We need the removable frame under a robot vacuum's brush roller. It keeps cords and rug edges out, and owners take it off without tools to remove hair.

Datum: the front right corner of the floor opening; x to the robot's left, y rearward, z up from the ground. The opening is 146.5 x 42 mm in a floor from z = 6.5 to 9.5. The roller's axis is at y = 20.5, z = 20, and its bristles reach the ground, with 1.9 mm gaps at x = 50.2 and 98.3. Behind the opening, two slots 10.8 mm wide are yours, at x = 35.5 and 137.5, y = 48.5 to 57, with room above to z = 22. The roller's bearing block, x = 146.5 to 149, needs support at z = 15; for this the opening has a notch in its left edge, to x = 149.5 and from y = 14.7 to 26.3.

The rear edge carries a 0.8 mm rubber strip, 142 mm long, that trails at 25 degrees. Stay above z = 3.5 and slide over 3 mm edges. A bar may get 5 N from below. 60,000 a year.

The frame is a plate from z = 4 to 6.5, ramped at 25 degrees front and rear so that it rides over edges. The rubber's seat has the same slope.

Two bars, 1.6 mm wide, cross the opening in the bristles' gaps and split it into windows under 50 mm. Over a 37 mm span, 5 N in the middle gives 46 N mm on 1.67 mm³: 28 MPa, even with free ends. ABS bears that.

It goes on like a lid. Three hooks, 8 mm wide, reach 1.5 mm over the opening's front edge, and the frame swings up until two latches snap in. A straight latch would be short and stiff in a 3 mm floor, so each is a hairpin, 1.3 mm thick and reaching up to z = 19. A 0.8 mm barb holds it behind the slot, and a thumb releases it. Lips locate the frame in the opening, and a post holds the bearing up.

The plate is open below hooks and barbs, so the mould reaches them on 3-degree faces, without slides.

The model, in build123d:

```python
"""Roller guard.

The origin is on the ground under the robot's middle; the brief's datum lies at x = -65.5, y = -54. The axes point the same way.
"""

import math
from build123d import *

SHELL = 3
DRAFT, RIB_DRAFT = 1, 0.6
SHUT_OFF = 3  # lean of the edges at which the halves of a mould shut on each other
PLAY = 0.2  # gap at the opening's front and rear edges, and at the rear of the latches' slots
BODY_R = 164.5
BELLY_Z = 6.5  # underside of the chassis
DECK_Z = BELLY_Z + SHELL
ROLLER_Y = -33.5
ROLLER_R = 20
TUFT_PITCH = 3.7
TUFT_FIRST_X = -56
BUSH_BLOCK = 10
HOUSING_X = (-68.5, 84)
MOUTH = (-65.5, 81, -54, -12)
GUARD_Z, GUARD_Y, GUARD_RAMP, BAR_STATIONS = 4, (-60, 7), 25, (11, 24)  # each of its two bars takes the place of a tuft
GUARD_BARS = [TUFT_FIRST_X + k * TUFT_PITCH for k in BAR_STATIONS]
HOOKS, HOOK_W, HOOK_TOE, HOOK_STEM = (-52, 8, 68), 8.6, 1.5, 0.3  # the guard hooks in at its leading edge
LATCHES, LATCH_W, LATCH_Y, LATCH_TOP, LATCH_T, LATCH_BARB = (-30, 72), 10, (-5, 3), 19, 1.3, 0.8  # and two thumbs let go of its rear
SCRAPER_Y = -14.3
SCRAPER_Z = 6


def tan(angle):
    return math.tan(math.radians(angle))


def pad(x0, x1, y0, y1, r=0):
    with BuildSketch() as outline:
        with Locations(((x0 + x1) / 2, (y0 + y1) / 2)):
            Rectangle(abs(x1 - x0), abs(y1 - y0))
        if r:
            fillet(outline.vertices(), r)
    return outline.sketch


def tile(length, width, r=0):
    return pad(-length / 2, length / 2, -width / 2, width / 2, r)


def figure(*corners):
    """A polygon; a third number rounds that corner."""
    with BuildSketch() as outline:
        with BuildLine():
            Polyline(*[c[:2] for c in corners], close=True)
        make_face()
        for x, y, *radius in corners:
            if radius:
                fillet(outline.vertices().sort_by_distance((x, y))[0], radius[0])
    return outline.sketch


def drafted(outline, z0, z1, angle=DRAFT):
    """A solid that has the outline at z0 and narrows toward z1; with a negative angle it widens."""
    with BuildPart() as solid:
        extrude(Pos(Z=z0) * outline, z1 - z0, dir=(0, 0, 1))
        if angle:
            sides = [f for f in solid.faces() if abs(f.normal_at().Z) < 0.5]
            draft(sides, Plane.XY.offset(z0), angle if z1 > z0 else -angle)
    return solid.part


def stand(outline, z0, z1, angle=DRAFT):
    add(drafted(outline, z0, z1, angle))


def sink(outline, z0, z1, angle=DRAFT):
    add(drafted(outline, z0, z1, angle), mode=Mode.SUBTRACT)


def along_x(profile, x0, x1):
    """A (y, z) outline drawn out from x0 to x1."""
    with BuildPart() as solid:
        extrude(Plane.YZ.offset(x0) * profile, x1 - x0, dir=(1, 0, 0))
    return solid.part


def hook_section():
    """Its toe lies on the edge of the mouth at 45 degrees, so that the guard swings in."""
    stem, toe = MOUTH[2] + HOOK_STEM, MOUTH[2] - HOOK_TOE
    foot, tip = DECK_Z - HOOK_STEM + 0.1, DECK_Z + HOOK_TOE + 0.1
    return figure((stem, foot), (toe, tip), (toe, tip + 0.7), (stem + 0.4, tip + 0.7), (MOUTH[2] + 2.5, DECK_Z - 0.1), (MOUTH[2] + 2.5, foot))


def hook_window(rear):
    """The room under a hook's toe, up to the y of its rear; the mould reaches it through the plate."""
    toe, tip = MOUTH[2] - HOOK_TOE, DECK_Z + HOOK_TOE + 0.1
    return figure((toe - (tip - GUARD_Z) * tan(SHUT_OFF), GUARD_Z), (rear + 0.1, GUARD_Z), (rear, DECK_Z - HOOK_STEM + 0.1), (rear, tip), (toe, tip))


def hook_width(section, x):
    """A section drawn out between a hook's two leaning sides."""
    return along_x(section, x - HOOK_W, x + HOOK_W) & drafted(Pos(x, MOUTH[2]) * tile(HOOK_W, 20), GUARD_Z, LATCH_TOP, SHUT_OFF)


def latch_outline():
    """A hairpin spring; its free leg has a barb over the chassis's floor, and the thumb presses on its plain end."""
    front, rear = LATCH_Y[0], LATCH_Y[1] - PLAY
    return figure((front, GUARD_Z + 0.5), (rear - 0.1, GUARD_Z + 0.5), (rear, DECK_Z + 0.1), (LATCH_Y[1] + LATCH_BARB, DECK_Z + 0.1), (LATCH_Y[1] + LATCH_BARB, DECK_Z + 0.6),
                  (rear - 0.8, DECK_Z + 3.5), (front + 5.8, LATCH_TOP, 2.5), (front + 0.4, LATCH_TOP, 2.5))


def latch_section():
    front, rear, crown = LATCH_Y[0] + LATCH_T, LATCH_Y[1] - PLAY - LATCH_T, LATCH_TOP - LATCH_T
    with BuildSketch() as outline:
        add(latch_outline())
        add(figure((front, 0), (rear - 0.1, 0), (rear - 0.3, DECK_Z + 1), (front + 3.3, crown, 1.2), (front + 0.4, crown, 1.2)), mode=Mode.SUBTRACT)
    return outline.sketch


def latch_width(x):
    plan = Pos(x, 0) * tile(LATCH_W, 20)
    return drafted(plan, BELLY_Z, LATCH_TOP + 1, SHUT_OFF) + drafted(plan, BELLY_Z, GUARD_Z, 0)


x0, x1, y0, y1 = MOUTH
left, right, front, rear = x0 + 1.3, x1 - 2.5, *GUARD_Y
land = BELLY_Z - 0.6
run, scraper_run = ((z - GUARD_Z) / tan(GUARD_RAMP) for z in (land, SCRAPER_Z))
with BuildPart() as guard:
    stand(pad(x0 - 5, x1 + 5, front, rear, 5), BELLY_Z, GUARD_Z, 10)
    add(along_x(figure((front - 1, BELLY_Z), (front - 1, land + tan(GUARD_RAMP)), (front + run, GUARD_Z), (rear - run, GUARD_Z), (rear + 1, land + tan(GUARD_RAMP)), (rear + 1, BELLY_Z)),
                -BODY_R, BODY_R), mode=Mode.INTERSECT)
    stand(pad(left, right, y0 + PLAY, y0 + 2.6), BELLY_Z, DECK_Z, RIB_DRAFT)  # the lips locate it in the mouth
    add(along_x(figure((SCRAPER_Y, BELLY_Z), (y1 - PLAY, BELLY_Z), (y1 - 0.6, DECK_Z), (SCRAPER_Y + 0.1, DECK_Z)), left, right))
    sink(pad(left, right, y0 + 2.6, SCRAPER_Y), BELLY_Z, GUARD_Z, -RIB_DRAFT)
    add(along_x(figure((SCRAPER_Y - 1, SCRAPER_Z + tan(GUARD_RAMP)), (SCRAPER_Y + scraper_run, GUARD_Z), (SCRAPER_Y - 1, GUARD_Z)), left, right), mode=Mode.SUBTRACT)  # the scraper's seat
    for x in GUARD_BARS:
        stand(pad(x - 0.8, x + 0.8, y0 + 1, SCRAPER_Y + scraper_run), GUARD_Z, BELLY_Z, 0)
    stand(pad(x1 + 0.5, HOUSING_X[1] - 0.4, ROLLER_Y - 4, ROLLER_Y + 2.5), BELLY_Z, ROLLER_R - BUSH_BLOCK / 2, RIB_DRAFT)  # holds the bush up
    for x in HOOKS:
        add(hook_width(hook_window(y0 + HOOK_STEM), x), mode=Mode.SUBTRACT)
        add(hook_width(hook_section(), x))
    for x in LATCHES:
        sink(pad(x - LATCH_W / 2 - 2, x + LATCH_W / 2 + 2, LATCH_Y[0] + LATCH_T, rear + 1), BELLY_Z, GUARD_Z, 0)
        add(along_x(latch_section(), x - LATCH_W, x + LATCH_W) & latch_width(x))

result = guard.part
```
